Between a drone's battery and its roof plate lies a layer that grips the battery and keeps hard edges off its soft cells. Positions in mm from the frame's centre, x right, y forward.

- Battery 260 g, held down by a 20 mm strap that pulls up to 130 N in a crash
- The strap passes through two openings in the roof, from x = ±6.8 to ±12.8, about 40 long and centred on y = 0
- Screw heads 5.7 across and 1.65 high stand at (±16.26, 27.75) and (±16.87, -28.25); they mustn't touch the battery
- The roof is 36.4 wide at y = 0 and about 40 wide at y = ±23; nothing may overhang
- A diamond opening in the roof starts at y = 21 on the centre line and stays largely open
- Room lengthwise from y = -70 to 32
- The buyer fits it without tools; 800 a year

Foam gives grip and cushioning together. At 3 mm it stands 1.35 mm above the screw heads before the strap squeezes it; how much remains under a tight strap is worth a test. An adhesive back lets the buyer press it on without tools.

One stroke of a steel-rule die cuts outline and windows, which suits a flat, soft piece at this volume. The sharp corners of the windows have a 0.5 mm radius, as bent rule leaves them.

The outline stays just inside the roof's edge and narrows to a rounded point behind. Both long sides keep 1.1 mm from that edge, because the pad is stuck on by hand: the hollows round the screw heads let it sit 0.55 mm to one side, where with only 0.1 mm to spare it would overhang by about 0.45 mm. Of the 1.1 mm, sticking takes 0.55 and the screws' play in their holes 0.1, which leaves 0.45 mm for the error of a cut in soft foam. Four hollows of 3.4 mm radius go round the screw heads with about 0.5 mm to spare. The front edge dips to y = 20.6 on the centre line and roughly follows the diamond opening, which it overlaps by up to 1 mm at the sides.

The two strap windows follow those of the roof and are slightly larger on the outside, so a small error in sticking doesn't pinch the strap. Two more windows lie behind them.

The part in CadQuery (millimetres):

```python
"""Battery pad."""

from math import asin, atan2, cos, degrees, hypot, radians, sin
import cadquery as cq

PAD_T = 3
MOTOR_SPAN, MOTOR_BASE = 185, 145
SMALL_STACK = 20
CLAMP_PITCH = 16.5
INNER_SCREW = cq.Vector(SMALL_STACK / 2, SMALL_STACK / 2)
MOTOR = cq.Vector(MOTOR_SPAN / 2, MOTOR_BASE / 2)
ARM_WAY = (MOTOR - INNER_SCREW).normalized()
ARM_ANGLE = degrees(atan2(ARM_WAY.y, ARM_WAY.x))
OUTER_SCREW = INNER_SCREW + ARM_WAY * CLAMP_PITCH
FOOT_REACH = 10.4
FRONT_FOOT_ANGLE, REAR_FOOT_ANGLE = 131.5, ARM_ANGLE + 90


def foot(angle):
    """The way from an outer screw to its middle post."""
    return cq.Vector(FOOT_REACH * cos(radians(angle)), FOOT_REACH * sin(radians(angle)))


FRONT_MIDDLE_POST = OUTER_SCREW + foot(FRONT_FOOT_ANGLE)
REAR_MIDDLE_POST = cq.Vector(OUTER_SCREW.x, -OUTER_SCREW.y) + foot(-REAR_FOOT_ANGLE)
LOBE_R = 4
PAD_NOTCH_R = 3.4  # round the screw heads
RULE_R = 0.5  # the points of the pad's windows


def lobe(centre, r=LOBE_R):
    return (centre.x, centre.y, r)


def waist(x, y, r):
    """A hollow in the right edge, deepest at x, y."""
    return (x + r, y, -r)


def front_bay(y, r):
    return (0, y + r, -r)


STRAP_WINDOW_INNER = [(8.8, 14.2, 2), (8.8, -14.2, 2)]  # the same in top plate and pad
# The long sides lie 1.1 inside the roof's edge, as the pad is stuck on by hand
PAD_HALF = [(0, -63.3, 5), (14.2, -32.9, 1.5), lobe(REAR_MIDDLE_POST, -PAD_NOTCH_R), (18, -23, 1), waist(17.1, 0, 130),
            (17.7, 23.4, 1), lobe(FRONT_MIDDLE_POST, -PAD_NOTCH_R), (9.7, 25.3, 3.4), front_bay(20.6, 0.8)]
PAD_WINDOWS = [[(13.4, -20.4, RULE_R), waist(13, 0, 200), (13.4, 20.4, RULE_R), *STRAP_WINDOW_INNER],
               [(3.3, -52, RULE_R), (9.5, -31.5, RULE_R), (3.3, -25.6, RULE_R)]]


def outline(circles):
    """The closed wire of a string that is drawn tight along the circles."""
    spans = []
    for (x0, y0, r0), (x1, y1, r1) in zip(circles, circles[1:] + circles[:1]):
        heading = atan2(y1 - y0, x1 - x0) + asin((r0 - r1) / hypot(x1 - x0, y1 - y0))
        dx, dy = sin(heading), -cos(heading)
        spans.append(((x0 + dx * r0, y0 + dy * r0), (x1 + dx * r1, y1 + dy * r1)))
    wire = cq.Workplane("XY").moveTo(*spans[0][0])
    for (_, end), (onward, _) in zip(spans, spans[1:] + spans[:1]):
        wire = wire.lineTo(*end).tangentArcPoint(onward, relative=False)
    return wire.close()


def whole(half):
    """A right half and its mirror image."""
    return half + [(-x, y, r) for x, y, r in half[::-1] if x]


pad = outline(whole(PAD_HALF)).extrude(PAD_T)

# Right-hand windows and their mirror images
for window in PAD_WINDOWS:
    opening = outline(window).extrude(PAD_T)
    pad = pad.cut(opening).cut(opening.mirror("YZ"))

result = pad
```
